Between the spinning blade rows of a turbomolecular pump stand fixed vane rows, which turn the swirling gas down to the next blades. The rotor is complete before they go in, so each row comes as two equal halves from the sides. This is one half for the three middle rows: six per pump, 9,000 a year.

Heights are from the face of the spacer ring on which it lies:

- Spacer below: 106 mm bore, with a recess 109.4 mm across and 0.4 mm deep for the half. The next spacer, also 106 mm inside, presses on it from above.
- Rotor disc below: top at −0.8 mm.
- Rotor blades above: 66 to 104 mm across, from 4.7 mm.
- Rotor hub through the middle: 40 mm across.
- The half slides in 0.5 mm above its seat, then drops.
- The rotor turns clockwise seen from above. Gas must not leak back inside the blades.
- High vacuum; no oil or loose particles.

At 9,000 a year a progressive die pays, so the half is one piece of 0.5 mm sheet with its vanes cut and folded up. I take 5052-H32, which is soft enough for a bend with a 0.5 mm inside radius.

Sixteen vanes rise at 25° from narrow spokes. They slope against the rotor blades and so deflect the clockwise swirl downward. A fold along a straight spoke needs a simpler tool than a twist. The slots round each vane are 0.6 mm, wider than the sheet is thick, so the punches last.

The vane tips stand 3.7 mm high. Raised by 0.5 mm on the way in, they still pass 0.5 mm under the blades.

From 42 to 66 mm across, inside the blades above, the sheet stays solid, with 1 mm round the hub. The rim is 109 mm across and stands 0.1 mm out of its recess, so the next spacer clamps it. Each straight edge is cut back 0.1 mm, which keeps the halves from overlapping.

The part in FreeCAD (millimetres):

```python
"""Middle stator."""

import FreeCAD as App
import Part
from FreeCAD import Vector
from math import cos, radians, sin, tan

ROOT = 66
HUB = 40
VANES = 32
VANE_ANGLE = 25
STATOR_D = 109
STATOR_T = 0.5
HUB_GAP = 1
SPOKE_W = 1.8
VANE_SLOT = 0.6
SPLIT = 0.2
BEND_K = 0.38
SPACER_BORE = 106

X = Vector(1, 0, 0)
Z = Vector(0, 0, 1)


def vane_window(inset=0):
    """Corners of the window between two spokes; with the slot as inset, those of the vane in the flat."""
    half = radians(180 / VANES)
    corners = []
    for r, far in ((ROOT / 2 + inset, 0), (SPACER_BORE / 2 * cos(half) - inset, 0),
                   (SPACER_BORE / 2 * cos(half) - inset, 1), (ROOT / 2 + inset, 1)):
        across = (r * tan(half) - (SPOKE_W / 2 + far * inset) / cos(half)) * (1 if far else -1)
        corners.append((r * cos(half) - across * sin(half), r * sin(half) + across * cos(half)))
    return corners


def vane_bend():
    """Length of sheet in the bend of a vane."""
    return radians(VANE_ANGLE) * (1 + BEND_K) * STATOR_T


def polygon(points):
    """Face with the given corners."""
    return Part.Face(Part.makePolygon(points + points[:1]))


# Each vane is folded up from its spoke rather than twisted
(x0, y0), (x1, _), *tip = vane_window(VANE_SLOT)
fold = App.Placement(Vector(0, y0, 2 * STATOR_T), App.Rotation(X, VANE_ANGLE))
bend = polygon([Vector(x0, y0, 0), Vector(x0, y0, STATOR_T),
                Vector(x1, y0, STATOR_T), Vector(x1, y0, 0)]).revolve(fold.Base, X, VANE_ANGLE)
flat = [(x0, 0), (x1, 0)] + [(x, y - y0 - vane_bend()) for x, y in tip]
blade = polygon([Vector(x, y, -2 * STATOR_T) for x, y in flat]).extrude(Vector(0, 0, STATOR_T))
vane = bend.fuse(blade.transformed(fold.toMatrix()))

plate = Part.makeCylinder(STATOR_D / 2, STATOR_T)
plate = plate.cut(Part.makeCylinder(HUB / 2 + HUB_GAP, STATOR_T))
plate = plate.common(Part.makeBox(2 * STATOR_D, STATOR_D, STATOR_T, Vector(-STATOR_D, SPLIT / 2, 0)))

window = polygon([Vector(x, y, 0) for x, y in vane_window()]).extrude(Vector(0, 0, STATOR_T))
angles = [i * 360 / VANES for i in range(VANES // 2)]
plate = plate.cut([window.rotated(Vector(), Z, a) for a in angles])

result = plate.multiFuse([vane.rotated(Vector(), Z, a) for a in angles]).removeSplitter()
Part.show(result)
```
